300 a year, two per machine: a housing that guides a lifting carriage on a vertical 20 mm rod.

The carriage is an aluminium plate 8 mm thick. Round the rod's axis it has a 36 mm bore and three 4.5 mm clearance holes on a 46 mm circle, screwed from below. Datum is the plate's underside.

Each housing holds two sealed ball bushes, 20 × 32 × 42 mm, rated 882 N. The carriage holds a 3 kg reel far out in front, and half the tilt, 12.5 N m, comes to each rod. The bushes must be replaceable.

At the top of the stroke a disc hangs 136 mm above the datum, and a rubber buffer in between needs 30 mm; it strikes the housing's upper end. The column turns in a narrow shaft, so nothing may stand more than 36 mm from the rod's axis. Speed is 1 m/s, in clean dry air.

The tilt sets the length. With the bushes' centres 52 mm apart, 12.5 N m put 240 N on each, well under 882 N. That leaves a 10 mm gap for a spacer and makes the housing 102 mm long, within the 106 mm available.

It is turned from 6061. A spigot of 35.9 mm centres it in the plate, and a 56 mm flange, 14 mm thick, sits on top. Three M4 threads, 9 mm deep, enter the flange from below without breaking through.

The body is 42 mm across with a 32 mm H7 bore, so 5 mm of wall carry the bushes. At the bottom a lip 3 mm thick, open 26 mm for the rod, stops the lower bush. At the top a groove 1.3 mm wide takes a circlip. With it out, bushes and spacer slide out upward. The rim above the groove meets the buffer, so the circlip is not struck.

CAD program (CadQuery, mm):

```python
"""Bush housing."""

import math
import cadquery as cq

SPIGOT_PLAY = 0.05  # a side, for what is centred in a routed seat
PLATE_T = 8
HOUSING_D, HOUSING_L, HOUSING_FLANGE, HOUSING_FLANGE_T, HOUSING_SPIGOT, HOUSING_FLOOR = 42, 102, 56, 14, 36, 3
HOUSING_SCREWS, BUSH_D, BUSH_L, BUSH_GAP, CLIP_GROOVE = (46, 3), 32, 42, 10, (33.7, 1.3)
CLIP_Z = HOUSING_FLOOR + 2 * BUSH_L + BUSH_GAP
PITCH = {2: 0.4, 3: 0.5, 4: 0.7, 5: 0.8, 6: 1, 8: 1.25, 10: 1.5, 12: 1.75}


def tap_drill(m):
    return round(m - PITCH[m] + 0.01, 1)


def spigot(seat, end, shoulder, play=SPIGOT_PLAY):
    """The profile of a spigot for a seat of that diameter, from its chamfered end to its shoulder."""
    r = seat / 2 - play
    return [(r - 0.5, end), (r, end + math.copysign(0.5, shoulder - end)), (r, shoulder)]


HOUSING_OUTSIDE = [*spigot(HOUSING_SPIGOT, 0, PLATE_T), (HOUSING_FLANGE / 2, PLATE_T),
                   (HOUSING_FLANGE / 2, PLATE_T + HOUSING_FLANGE_T - 1), (HOUSING_FLANGE / 2 - 1, PLATE_T + HOUSING_FLANGE_T), (HOUSING_D / 2, PLATE_T + HOUSING_FLANGE_T),
                   (HOUSING_D / 2, HOUSING_L - 1), (HOUSING_D / 2 - 1, HOUSING_L)]
HOUSING_INSIDE = [(BUSH_D / 2 + 0.6, HOUSING_L), (BUSH_D / 2, HOUSING_L - 0.6), (BUSH_D / 2, HOUSING_FLOOR), (13, HOUSING_FLOOR), (13, 0)]

body = cq.Workplane("XZ").polyline(HOUSING_OUTSIDE + HOUSING_INSIDE).close().revolve(360, (0, 0, 0), (0, 1, 0))

groove = cq.Workplane("XY", origin=(0, 0, CLIP_Z)).circle(CLIP_GROOVE[0] / 2).extrude(CLIP_GROOVE[1])

# Tapped holes that go up from the flange's underside: the thread, and the tap drill's run-out.
circle, count = HOUSING_SCREWS
screws = cq.Workplane("XY", origin=(0, 0, PLATE_T)).polarArray(circle / 2, 0, 360, count)
threads = screws.circle(4 / 2).extrude(9)
drills = screws.circle(tap_drill(4) / 2).extrude(9 + 3 * PITCH[4], combine=False)

result = body.cut(groove).cut(threads).cut(drills)
```
